A robotic mower needs a small housing on its rear cover for the power button and the charge socket, in the rain and within easy reach; ten a year. Take a point on the cover's flat roof, at the mower's middle and over the axle, as datum (y rearward). The housing fills x = -56 to 56 and y = -43 to 48 mm, except for the corner with x below 0 and y below 22, rounded to 14 mm, where a stop-button housing 37 mm high stands. Screws of 2.9 mm come up through the 4 mm roof at (45, -32), (11, -32) and (-45, 37). A foam sheet 3 mm thick lies below and should be squeezed to 2 mm. Button and socket have M16 barrels, 19 mm flanges and nuts 18 mm across flats; the button reaches 32 mm in. A hand pushes the plug home.

Both fittings go in the upright rear face, where water runs off and a plug is pushed level. They stand 25 mm apart, so nuts 20.8 mm over their corners clear each other by 4 mm. The arm of the L behind them is about 85 mm deep inside, ample for the button's 32 mm and its lead.

The L-shaped shell is printed in PETG on its roof, so the inside needs no support. Walls and roof are 3 mm, and it is 37 mm high to finish level with its neighbour. A gap of 0.3 mm keeps it off the corner.

Three 10 mm bosses hang from the roof and take tapping screws from below, so no screw shows or leaks outside. The underside is cut back by 2 mm, except for a lip of 1.2 mm along the outer edge and a 7 mm foot under each boss. These land on the cover and set the squeeze of the foam.

The part in FreeCAD (millimetres):

```python
"""Rear box. The datum on the cover's roof lies at (0, 0, 212); z = 0 is the ground."""

import FreeCAD as App
import Part
from FreeCAD import Vector

UP = Vector(0, 0, 1)
BACK = Vector(0, 1, 0)
COVER_WALL = 3
PLAY = 0.3
PILOT = {2.2: 1.9, 2.9: 2.4}
FOAM_GAP = 2
BODY_TOP = 212
LIP_T = 1.2
REAR_BOX_HALF, REAR_BOX_FRONT, REAR_BOX_REAR, REAR_BOX_TOP, REAR_BOX_R, STOP_HOUSING_REAR = 56, -43, 48, 249, 9, 22
STOP_TOP_SCREW = (-46, -33)
REAR_BOX_SCREWS, STOP_LOW_SCREWS = [(45, -32), (11, -32), (-45, 37)], [(-11, -32), (-12, 13)]
CAP_BOSS = 10
CAP_FOOT = 7
BUTTON_X, SOCKET_X, PANEL_Z, PANEL_D = 15, 40, 230, 16

REAR_BOX_SEATS = [Vector(x, y, BODY_TOP) for x, y in REAR_BOX_SCREWS]


def bore(shape, places, inward, diameter, depth):
    """Holes that start on the faces given."""
    return shape.cut([Part.makeCylinder(diameter / 2, depth, p, inward) for p in places])


def upright_edges(block):
    return [e for e in block.Edges if e.BoundBox.ZLength > block.BoundBox.ZLength / 2]


def rear_box_outline(inset, height):
    block = Part.makeBox(
        2 * (REAR_BOX_HALF - inset),
        REAR_BOX_REAR - REAR_BOX_FRONT - 2 * inset,
        height,
        Vector(-REAR_BOX_HALF + inset, REAR_BOX_FRONT + inset, BODY_TOP),
    )
    front = [e for e in upright_edges(block) if e.CenterOfMass.y < 0]
    return block.makeFillet(REAR_BOX_R - inset, front)


def stop_corner(more, height):
    """The corner of the rear box that the stop housing takes."""
    block = Part.makeBox(100, 100, height, Vector(more - 100, STOP_HOUSING_REAR + more - 100, BODY_TOP))
    corner = [e for e in upright_edges(block) if e.CenterOfMass.x > -50 and e.CenterOfMass.y > 0]
    return block.makeFillet(14 + more, corner)


def cap_seal(inset, height):
    """Where the gasket lies under both caps; the feet of their bosses pass through it"""
    feet = [
        Part.makeCylinder(CAP_FOOT / 2, height, Vector(x, y, BODY_TOP))
        for x, y in REAR_BOX_SCREWS + STOP_LOW_SCREWS + [STOP_TOP_SCREW]
    ]
    return rear_box_outline(inset, height).cut(feet)


def white_cap(roof):
    """One of the two caps on the rear cover; they part along the stop corner."""
    outside, inside = [
        rear_box_outline(inset, top - BODY_TOP).cut(stop_corner(PLAY + inset, top - BODY_TOP))
        for inset, top in ((0, REAR_BOX_TOP), (COVER_WALL, REAR_BOX_TOP - roof))
    ]
    cap = outside.cut(inside)
    rim = [e for e in cap.Edges if abs(e.CenterOfMass.z - REAR_BOX_TOP) < 0.01]
    return cap.makeChamfer(0.6, rim)


box = white_cap(COVER_WALL)
bosses = [Part.makeCylinder(CAP_BOSS / 2, REAR_BOX_TOP - BODY_TOP - 1, p) for p in REAR_BOX_SEATS]
box = box.fuse(bosses).removeSplitter()
box = box.cut(cap_seal(LIP_T, FOAM_GAP))
box = bore(box, REAR_BOX_SEATS, UP, PILOT[2.9], 11)
panel = [Vector(x, REAR_BOX_REAR, PANEL_Z) for x in (BUTTON_X, SOCKET_X)]
box = bore(box, panel, -BACK, PANEL_D + PLAY, COVER_WALL)

result = box.removeSplitter()
Part.show(result)
```
